A prosthetic leg is charged through a socket in the back of its calf. Wanted: a cover that keeps mud and grit out of it and can't be lost.

Datum: the socket's centre, on the frame's surface.
- The socket has a flange 10 across that stands 0.8 proud, and a 3.5 mm opening with a contact pin, up to 1.3 thick, in its middle.
- A hole of 3 mm goes through the frame 16 mm above the centre, where the wall is 3.5 thick.
- The flat seat round both is 24.6 wide, from 8.3 below the centre to 20.4 above.
- The charging plug is 9 across and stands 5.8 off the surface. The cover must keep clear of it by itself through a night's charge.
- It is opened daily with a fingertip, and meets skin grease and oil.
- 5,000 a year; fitted without tools or glue.

Cover, hinge and fixing can be one piece if the material bends, so the flap is pressed from NBR, which stands grease and oil.

A stud of 3.2 mm is pulled through the 3 mm hole. Behind the 3.5 wall a barb widens to 4 and holds it. The barb ends 1.6 mm behind the wall, too short to be pulled through by itself, so a tail 2.4 mm across and 12 long runs on from its tip. While the barb is still outside, 8.5 mm of tail stands inside the wall for the fingers. It is pulled by hand from inside while the frame is still empty, and can stay on.

The leaf is 2.5 thick, 24 wide and 28 high, which leaves 0.3 all round in its seat, and its outer edge is rounded 1.2. A fingertip finds no hold on a rounded edge so near the seat's wall, so a lip 10 mm wide, 2.5 thick and 3 high stands on the face at the leaf's lower end.

It is moulded open: 13.5 mm above the socket's centre the leaf bends out by 60°. Left alone it therefore stands clear of the plug, when new by 3.2 mm at the nib. Rubber that is held shut all day takes a set: if it loses a quarter of its bend, 45° still leaves 0.8 mm. Moulded at 42°, it would start with 0.2 mm, and 1.3° less bend would lay the nib on the plug. The fold is thinned to 1.5 mm over a length of 4, so that the bend doesn't push the nib out when the flap is shut; at the full 2.5 it would be nearly five times as stiff.

To shut it, the user presses a tapered nib, 3.4 to 3.9 across and 2.5 long, into the 3.5 mm opening, where it jams. A hole of 1.8 mm through the nib's whole length takes the socket's pin; a solid nib would strike it unless it ended more than 2.5 mm inside. The closed leaf rests on the socket's flange. Two shallow grooves run down its face.

The part in FreeCAD (millimetres):

```python
"""Port flap. Rubber cover of the charging socket, drawn open, as it is moulded.
The origin is on the frame's surface, 6 mm above the socket's centre; Y points up, Z out of the frame."""

import math
import FreeCAD as App
import Part
from FreeCAD import Vector


def sin(degrees):
    return math.sin(math.radians(degrees))


def cos(degrees):
    return math.cos(math.radians(degrees))


PORT_WALL = 3.5
JACK_Y = -6
FLAP_STUD_Y = 10
FLAP_STUD_D = 3
FLAP_STUD_L = PORT_WALL
FLAP_BARB_L = 1.6
FLAP_TAIL_L = 12
FLAP_FOLD = 7.5
FLAP_FOLD_T = 1.5
FLAP_FOLD_L = 4
FLAP_T = 2.5
FLAP_OPEN = 60
FLAP_NIB_HOLE = 1.8
FLAP_LIP_Y, FLAP_LIP_W, FLAP_LIP_T, FLAP_LIP_H = -11.25, 10, 2.5, 3
FLAP_GROOVE, FLAP_GROOVE_W = [(5.5, 13.5), (7.1, 4), (8, -9)], 0.8


def rounded_hull(circles, z=0):
    """The taut outline round circles (x, y, radius) that are listed anticlockwise."""
    pairs = list(zip(circles, circles[1:] + circles[:1]))
    normals = [math.degrees(math.atan2(b[1] - a[1], b[0] - a[0]) - math.acos((a[2] - b[2]) / math.dist(a[:2], b[:2]))) for a, b in pairs]
    on = lambda circle, angle: Vector(circle[0] + circle[2] * cos(angle), circle[1] + circle[2] * sin(angle), z)
    edges = []
    for k, (a, b) in enumerate(pairs):
        middle = normals[k - 1] + (normals[k] - normals[k - 1]) % 360 / 2
        edges.append(Part.Arc(on(a, normals[k - 1]), on(a, middle), on(a, normals[k])).toShape())
        edges.append(Part.LineSegment(on(a, normals[k]), on(b, normals[k])).toShape())
    return Part.Face(Part.Wire(edges))


def shield_outline():
    return rounded_hull([(6, 7.5, 6), (0, 4.5, 9.6), (-6, 7.5, 6), (0, -5.5, 8.5)])


def slot_arc(points, width, z):
    """Round-ended slot along the arc through three points."""
    start, middle, end = [Vector(x, y, z) for x, y in points]
    centre = Part.Arc(start, middle, end).toShape().Curve.Center

    def beside(point, distance):
        return point + (point - centre).normalize() * distance

    def tip(point):
        along = (point - centre).cross(Vector(0, 0, 1)).normalize()
        if along.dot(middle - point) > 0:
            along = along * -1
        return point + along * (width / 2)

    r = width / 2
    return Part.Face(Part.Wire([
        Part.Arc(beside(start, r), beside(middle, r), beside(end, r)).toShape(),
        Part.Arc(beside(end, r), tip(end), beside(end, -r)).toShape(),
        Part.Arc(beside(end, -r), beside(middle, -r), beside(start, -r)).toShape(),
        Part.Arc(beside(start, -r), tip(start), beside(start, r)).toShape(),
    ]))


FLAP_LEAF = App.Placement(Vector(0, 0, 0), App.Rotation(Vector(1, 0, 0), -FLAP_OPEN), Vector(0, FLAP_FOLD, 0))

leaf = shield_outline().extrude(Vector(0, 0, FLAP_T))
leaf = leaf.makeFillet(1.2, [e for e in leaf.Edges if abs(e.CenterOfMass.z - FLAP_T) < 1e-4])

groove = slot_arc(FLAP_GROOVE, FLAP_GROOVE_W, FLAP_T - FLAP_GROOVE_W / 2).extrude(Vector(0, 0, FLAP_GROOVE_W))
leaf = leaf.cut(groove).cut(groove.mirror(Vector(0, 0, 0), Vector(1, 0, 0)))

# goes into the socket and keeps the flap shut
nib = Part.makeCone(1.7, 1.95, FLAP_T, Vector(0, JACK_Y, -FLAP_T))
nib = nib.cut(Part.makeCylinder(FLAP_NIB_HOLE / 2, FLAP_T, Vector(0, JACK_Y, -FLAP_T)))  # room for the socket's pin

# lip for a fingertip, rooted below the rounded edge
lip_x = (FLAP_LIP_W - FLAP_LIP_T) / 2
lip = rounded_hull([(lip_x, FLAP_LIP_Y, FLAP_LIP_T / 2), (-lip_x, FLAP_LIP_Y, FLAP_LIP_T / 2)], FLAP_T / 2)
lip = lip.extrude(Vector(0, 0, FLAP_T / 2 + FLAP_LIP_H))
leaf = leaf.fuse(nib).fuse(lip).removeSplitter()

# thins the fold
leaf = leaf.cut(Part.makeBox(30, FLAP_FOLD_L, FLAP_T, Vector(-15, FLAP_FOLD - FLAP_FOLD_L / 2, FLAP_FOLD_T)))

fold = Part.makeBox(60, 60, 60, Vector(-30, FLAP_FOLD, -30))  # all that lies above the fold
flap = leaf.common(fold)
flap = flap.fuse(leaf.cut(fold).transformed(FLAP_LEAF.toMatrix()))

stud = Part.makeCylinder(FLAP_STUD_D / 2 + 0.1, FLAP_STUD_L, Vector(0, FLAP_STUD_Y, -FLAP_STUD_L))
barb = Part.makeCone(FLAP_STUD_D / 2 - 0.3, FLAP_STUD_D / 2 + 0.5, FLAP_BARB_L, Vector(0, FLAP_STUD_Y, -FLAP_STUD_L - FLAP_BARB_L))
# tail, by which the barb is pulled through the wall
tail = Part.makeCylinder(FLAP_STUD_D / 2 - 0.3, FLAP_TAIL_L, Vector(0, FLAP_STUD_Y, -FLAP_STUD_L - FLAP_BARB_L - FLAP_TAIL_L))
flap = flap.fuse(stud).fuse(barb).fuse(tail).removeSplitter()

result = flap
Part.show(result)
```
